- Job: tie the two side plates of a track unit's frame together below its main pivot. Two of these stand across the frame, one 120 mm ahead of the pivot and one 120 mm behind.
- Side plates: inner faces 202 mm apart. Their top edge is 382 mm above the frame floor's upper face, which is the datum. The web stands on that floor.
- Load: each side carries up to 150 kN on a stub 241 mm outside the middle of its plate. This tries to spread the plates at the top with 36 kN m, shared by the two webs.
- A hydraulic hose, 28 mm across, must pass on the frame's centreline, 215 mm above the floor, without chafing.
- Mud and water reach it.
- 400 a year.

The plates want to lean apart, so the web works as a short, deep beam on edge. Depth is what counts, and I use nearly all there is: 365 mm of the 382, which leaves the top edge below that of the side plates. Width is the full 202 mm, so that both edges can be welded.

In 12.7 mm S355 the section modulus is 12.7 x 365² / 6 = 282,000 mm³. Half of 36 kN m gives 64 MPa, so the welds and not the plate will set its life.

The hose hole is 44 mm, which leaves room for a rubber grommet round the 28 mm hose. It lies 33 mm from mid-height, where bending stress is low, so it needs no rim. The piece is a laser-cut rectangle with one hole, and serves both places.

The part in FreeCAD (millimetres):

```python
"""Pivot web. It ties the side plates together against the overhang of the pivot's stubs. The hose passes through it at the origin; +x points down.
Sizes named *_Z are heights above the ground; the floor's upper face lies at FLOOR_Z + T13."""

import FreeCAD as App
import Part
from FreeCAD import Vector

T13 = 12.7
T19 = 19.05
FRAME_W = 120
INSIDE_W = FRAME_W - T19
FLOOR_Z = 350
PIVOT_WEB_Z = (FLOOR_Z + T13, 728)
HOSE_Z = 578
HOSE_HOLE = 44

below, above = HOSE_Z - PIVOT_WEB_Z[0], PIVOT_WEB_Z[1] - HOSE_Z
web = Part.makeBox(below + above, 2 * INSIDE_W, T13, Vector(-above, -INSIDE_W, 0))
web = web.cut(Part.makeCylinder(HOSE_HOLE / 2, T13 + 2, Vector(0, 0, -1)))

result = web
Part.show(result)
```
